The fixed body of an indoor quarter-turn cabinet lock enters a 19 mm hole from behind a 16 to 20 mm door and takes two 3 mm countersunk wood screws 32 mm apart; 300,000 are needed a year. Measured from its nose, with the door's back at 22, a core turns inside it (head 14.8 mm across to 1.2, then 11.95, tapering 0.5° a side to 17.7) and a driver (same taper to 23.3, then a 9.6 neck), while five 5 mm wafers between 2.4 and 13.6 slide up and down to radius 7.25 at 0 and 90°, and a retainer and a 1.6 mm lug, radius 7.1, at 15.3 to 17.1 hold the core, which may leave only at 41° with the retainer drawn in. A sprung 2.5 mm ball at 20.1 clicks at both ends, where a washer at 25 (hub 12.2, two 45° ears to radius 7.7) must stop 1.5 N m, and the driver pulls rearwards with 100 N.

So many inner shapes at this volume call for die casting, in zinc, then polishing and nickel plating. Nearly everything is drawn along the axis, and the bore, 12.1 mm and tapered like the core, is used as cast.

The barrel grows from 17.5 to 18.0 mm across with draft. A 42 × 18 × 3 mm flange carries the countersunk holes.

Four grooves, 6 mm wide and 7.5 mm in radius, take the wafers at both ends of the turn and leave a wall of about 1.26 mm at the front. The retainer and lug need an undercut. Half a ring groove, open through the barrel's underside, lets one slide form it. A 3.8 mm passage joins it to the lowest groove, so the lug can leave only in mid-turn.

Two V notches with 45° flanks catch the ball. A 1.4 mm rear wall with a 9.9 mm hole holds the driver against the pull. Behind it, two 45° lugs leave the washer's ears exactly 90° of swing.

The model, in FreeCAD:

```python
"""Housing. z is the depth behind the nose, and +y is up when the lock is in its door."""

from math import cos, radians, sin, tan

import FreeCAD as App
import Part
from FreeCAD import Vector

SWING = 90
DRAFT, PIN_DRAFT, FIT_DRAFT, LEAD_IN = 0.6, 1.2, 0.5, 0.3
SLOPE = tan(radians(DRAFT))
BARREL_D, BARREL_L, NOSE_R, ROOT_R = 17.5, 22, 0.7, 0.5  # for a 19 mm hole in a door of 16 to 20
FLANGE_L, FLANGE_W, FLANGE_T, FLANGE_R = 42, 18, 3, 0.4
FIXING_D, FIXING_PITCH = 3.5, 32  # for 3 mm countersunk wood screws
COUNTERBORE_D, SEAT_Z = 15.1, 1.2
BACK_Z = BARREL_L + FLANGE_T
FIXING_SINK_D = 7.5  # countersinks in the flange's back
BORE_D = 12.1
FLOOR_Z = 23.3
NECK_HOLE_D = 9.9
RAMP_H, RAMP_L = 0.6, 1  # the bore's mouth presses the detent ball in at assembly
GROOVE_W, GROOVE_R, GROOVE_END_Z = 6, 7.5, 14  # four locking grooves
RING_D, RING_Z, RING_W, RING_ANGLE = 14.8, 15.1, 2.2, 240  # half a ring groove, cored through the barrel's underside
PASSAGE_W = 3.8  # the one way out of that groove for the core's bayonet lug
NOTCH_R, NOTCH_W, NOTCH_FLANK = 6.95, 4, 45  # two detent notches
COLLAR_D, COLLAR_Z, RECESS_D, RECESS_Z = 17.8, 26.2, 16, 24.7  # room for the stop washer
LUG_R, LUG_ANGLE, LUG_CORNER_R = 6.4, 45, 0.2  # two stop lugs
BAYONET_R = 7.1
BAYONET_Z = 16.3

ORIGIN, AXIS = Vector(0, 0, 0), Vector(0, 0, 1)


def tapered(d, z):
    """The radius at depth z of the bore, or of what runs in it, from its diameter at the seat."""
    return d / 2 - (z - SEAT_Z) * tan(radians(FIT_DRAFT))


def turned(points):
    """A solid of revolution about the barrel's axis, from a closed profile of (radius, depth)."""
    profile = Part.makePolygon([Vector(r, 0, z) for r, z in points])
    return Part.Face(profile).revolve(ORIGIN, AXIS, 360)


def rim(shape, r, z):
    """The circular edge of a turned solid at radius r and depth z."""
    corner = Part.Vertex(r, 0, z)
    return [e for e in shape.Edges if isinstance(e.Curve, Part.Circle) and e.distToShape(corner)[0] < 1e-5][0]


def drafted_disc(r, z, height, draft=DRAFT):
    """A disc of radius r at depth z that narrows over its height."""
    return Part.makeCone(r, r - height * tan(radians(draft)), height, Vector(0, 0, z))


def drafted_bar(width, length, z, height):
    """A bar along y, whose sides close in from its width at depth z; a negative height goes to the nose."""
    w, y = width / 2, -length / 2
    tip = w - abs(height) * SLOPE
    section = Part.makePolygon([
        Vector(-w, y, z), Vector(w, y, z), Vector(tip, y, z + height), Vector(-tip, y, z + height), Vector(-w, y, z),
    ])
    return Part.Face(section).extrude(Vector(0, length, 0))


def flange_block(depth):
    """The flange's outline, drafted from its back towards the nose."""
    r, straight = FLANGE_W / 2, FLANGE_L - FLANGE_W
    end = Part.makeCone(r - depth * SLOPE, r, depth, Vector(0, straight / 2, BACK_Z - depth), AXIS, 180)
    block = drafted_bar(FLANGE_W, straight, BACK_Z, -depth).multiFuse([end, end.rotated(ORIGIN, AXIS, 180)])
    return block.removeSplitter().rotated(ORIGIN, AXIS, 90)


def ring_groove(reach=BARREL_D):
    """The room in which retainer and bayonet lug swing: a slot from outside to the barrel's axis."""
    growth = 2 * reach * SLOPE
    middle = RING_Z + RING_W / 2
    sections = []
    for x, y, z in ((0, RING_D / 2, RING_W / 2), (reach, (RING_D + growth) / 2, (RING_W + growth) / 2)):
        sections.append(Part.makePolygon([
            Vector(x, -y, middle - z), Vector(x, y, middle - z),
            Vector(x, y, middle + z), Vector(x, -y, middle + z), Vector(x, -y, middle - z),
        ]))
    return Part.makeLoft(sections, True, True).rotated(ORIGIN, AXIS, RING_ANGLE)


root, mouth, floor = BARREL_D / 2 + BARREL_L * SLOPE, COUNTERBORE_D / 2, tapered(BORE_D, FLOOR_Z)

# Barrel, its root fillet trimmed to the flange's width
barrel = turned([(0, 0), (BARREL_D / 2, 0), (root, BARREL_L), (root + 1.1 * ROOT_R, BARREL_L),
                 (root + 1.1 * ROOT_R, BACK_Z), (0, BACK_Z), (0, 0)])
barrel = barrel.makeFillet(ROOT_R, [rim(barrel, root, BARREL_L)])
barrel = barrel.makeFillet(NOSE_R, [rim(barrel, BARREL_D / 2, 0)])
housing = barrel.common(flange_block(BACK_Z))

# Flange
flange = flange_block(FLANGE_T)
flange = flange.makeFillet(FLANGE_R, [e for e in flange.Edges if abs(e.CenterOfMass.z - BARREL_L) < 1e-5])
housing = housing.fuse(flange).removeSplitter()
sink_r = FIXING_SINK_D / 2
for x in (-FIXING_PITCH / 2, FIXING_PITCH / 2):
    hole = Part.makeCylinder(FIXING_D / 2, BACK_Z, Vector(x, 0, 0))
    sink = Part.makeCone(0, sink_r, sink_r, Vector(x, 0, BACK_Z - sink_r))
    housing = housing.cut(hole.fuse(sink))

# Collar and stop lugs
housing = housing.fuse(drafted_disc(COLLAR_D / 2, BACK_Z, COLLAR_Z - BACK_Z, PIN_DRAFT)).removeSplitter()
c, s = cos(radians(LUG_ANGLE / 2)), sin(radians(LUG_ANGLE / 2))
recess_r = RECESS_D / 2


def at(x, y):
    """A point on the recess's floor."""
    return Vector(x, y, RECESS_Z)


outline = [
    Part.LineSegment(at(LUG_R * c, LUG_R * s), at(recess_r * c, recess_r * s)),
    Part.Arc(at(recess_r * c, recess_r * s), at(0, recess_r), at(-recess_r * c, recess_r * s)),
    Part.LineSegment(at(-recess_r * c, recess_r * s), at(-LUG_R * c, LUG_R * s)),
    Part.Arc(at(-LUG_R * c, LUG_R * s), at(-LUG_R, 0), at(-LUG_R * c, -LUG_R * s)),
    Part.LineSegment(at(-LUG_R * c, -LUG_R * s), at(-recess_r * c, -recess_r * s)),
    Part.Arc(at(-recess_r * c, -recess_r * s), at(0, -recess_r), at(recess_r * c, -recess_r * s)),
    Part.LineSegment(at(recess_r * c, -recess_r * s), at(LUG_R * c, -LUG_R * s)),
    Part.Arc(at(LUG_R * c, -LUG_R * s), at(LUG_R, 0), at(LUG_R * c, LUG_R * s)),
]
recess = Part.Face(Part.Wire([g.toShape() for g in outline])).extrude(Vector(0, 0, COLLAR_Z - RECESS_Z))
recess = recess.makeFillet(LUG_CORNER_R, [e for e in recess.Edges if e.BoundBox.ZLength > 1])
housing = housing.cut(recess)

# Counterbore, bore and the hole for the driver's neck
hollow = turned([(0, 0), (mouth + LEAD_IN / 2, 0), (mouth, LEAD_IN / 2), (mouth - SLOPE, SEAT_Z), (BORE_D / 2 + RAMP_H, SEAT_Z),
                 (tapered(BORE_D, SEAT_Z + RAMP_L), SEAT_Z + RAMP_L), (floor, FLOOR_Z), (NECK_HOLE_D / 2, FLOOR_Z),
                 (NECK_HOLE_D / 2 - 2 * SLOPE, RECESS_Z), (0, RECESS_Z), (0, 0)])
hollow = hollow.makeFillet(LEAD_IN, [rim(hollow, floor, FLOOR_Z)])
housing = housing.cut(hollow)

# A pair of locking grooves and a detent notch for each end of the swing
x, y = NOTCH_W / 2, NOTCH_R - NOTCH_W / 2 * tan(radians(NOTCH_FLANK))
groove_l = GROOVE_END_Z - SEAT_Z
grooves = drafted_bar(GROOVE_W, BARREL_D, SEAT_Z, groove_l).common(drafted_disc(GROOVE_R, SEAT_Z, groove_l))
notch_l = FLOOR_Z - GROOVE_END_Z
notch = Part.Face(Part.makePolygon([
    Vector(0, NOTCH_R, GROOVE_END_Z), Vector(-x, y, GROOVE_END_Z),
    Vector(x, y, GROOVE_END_Z), Vector(0, NOTCH_R, GROOVE_END_Z),
]))
# leaning towards the axis gives both flanks their draft
notch = notch.extrude(Vector(0, -notch_l * SLOPE / cos(radians(NOTCH_FLANK)), notch_l))
for turn in (0, -SWING):
    housing = housing.cut(grooves.rotated(ORIGIN, AXIS, turn))
    housing = housing.cut(notch.rotated(ORIGIN, AXIS, turn))

# Ring groove, and the lug's passage to it from the lowest locking groove
housing = housing.cut(ring_groove())
passage_l = BAYONET_Z - GROOVE_END_Z
passage = drafted_bar(PASSAGE_W, BARREL_D, GROOVE_END_Z, passage_l).translated(Vector(0, -BARREL_D / 2, 0))
passage = passage.common(drafted_disc(BAYONET_R + 0.2, GROOVE_END_Z, passage_l))
housing = housing.cut(passage).removeSplitter()

result = housing
Part.show(result)
```
